- Carries a safety laser scanner on the flank of a wheeled robot, between its wheels, and protects it from knocks.
- Datum: the upright chassis wall, at the level on which the scanner stands, 90 mm above the floor.
- Scanner: 0.5 kg, 80 × 80 mm and 95 mm high. Its middle is 80 mm out from the wall. It has four M5 threads underneath, 50 and 86 mm out, at 32 mm to either side.
- It looks outward from 55 mm above its foot, and nothing may stand in its view.
- Wall: 5 mm aluminium, with M5 threads 52 mm to either side of the middle, 29 and 51 mm up.
- The tyres leave 400 mm between them. The robot must pass an 800 mm doorway, so the bracket may reach out 150 mm at most.
- Someone may step on its outer edge: 500 N.
- Two per robot, 120 a year.

A foot on the edge is the hard case; the scanner itself weighs little. I make an L from 5 mm 5052-H32, laser-cut with one bend of 8 mm inner radius. The weakest section is the upright at its lower screws, where 500 N × 0.13 m = 65 N m on 479 mm³ gives about 136 MPa. The alloy yields near 190.

The shelf reaches 130 mm out, 10 mm past the scanner, so a door frame meets the bracket first. Its outer corners are rounded to 40 mm and slide off an obstacle instead of hooking it. Guarding from below leaves the view free: the upright is 62 mm high, but it stands behind the scanner.

At 126 mm the bracket is wider than the scanner needs. That puts the wall screws beside the scanner, with nearly 8 mm between its case and their heads, so a key reaches them with the scanner in place. All eight holes are 5.5 mm. Powder coating finishes it.

The part in CadQuery (millimetres):

```python
"""Scanner bracket. Carries a flank's safety scanner, and stands out past it as its guard"""

import cadquery as cq

FLOOR = 5                   # thickness of the bracket's sheet, and of the chassis wall
TUB = (870, 400)
TUB_BEND = 8
WATCH_SCREWS = (36, 64)
FLANK_Y = 280               # from the robot's middle to the scanner's; the tyres hide a strip of 35 mm at most, half a leg
BRACKET, BRACKET_ROUND, BRACKET_SCREWS = (126, 130, 62), 40, (104, 22, 40)      # the bracket's width, reach, height; its corners; spacings and middle height of its wall screws
THREADS = {3: (0.5, 3.4, 5.5), 4: (0.7, 4.5, 7), 5: (0.8, 5.5, 8.5), 6: (1, 6.6, 10), 8: (1.25, 9, 13), 10: (1.5, 11, 16)}

FLANK_SCREWS = (
    cq.Workplane("YZ", origin=(0, 0, BRACKET_SCREWS[2]))
    .rarray(*BRACKET_SCREWS[:2], 2, 2)
    .circle(THREADS[5][1] / 2)
    .extrude(FLOOR)
)
WATCH_HOLES = (
    cq.Workplane("XY", origin=(FLANK_Y - TUB[1] / 2 - 12, 0, 0))
    .rarray(*WATCH_SCREWS, 2, 2)
    .circle(THREADS[5][1] / 2)
    .extrude(-FLOOR)
)

wide, reach, high = BRACKET
bracket = (
    cq.Workplane("XZ")
    .polyline([(0, -FLOOR), (reach, -FLOOR), (reach, 0), (FLOOR, 0), (FLOOR, high), (0, high)])
    .close()
    .extrude(wide / 2, both=True)
    .edges(cq.selectors.NearestToPointSelector((FLOOR, 0, 0)))
    .fillet(TUB_BEND)
    .edges("|Y and <X and <Z")
    .fillet(TUB_BEND + FLOOR)
    .edges("|Z and >X")
    .fillet(BRACKET_ROUND)
    .cut(FLANK_SCREWS)
    .cut(WATCH_HOLES)
)

result = bracket
```
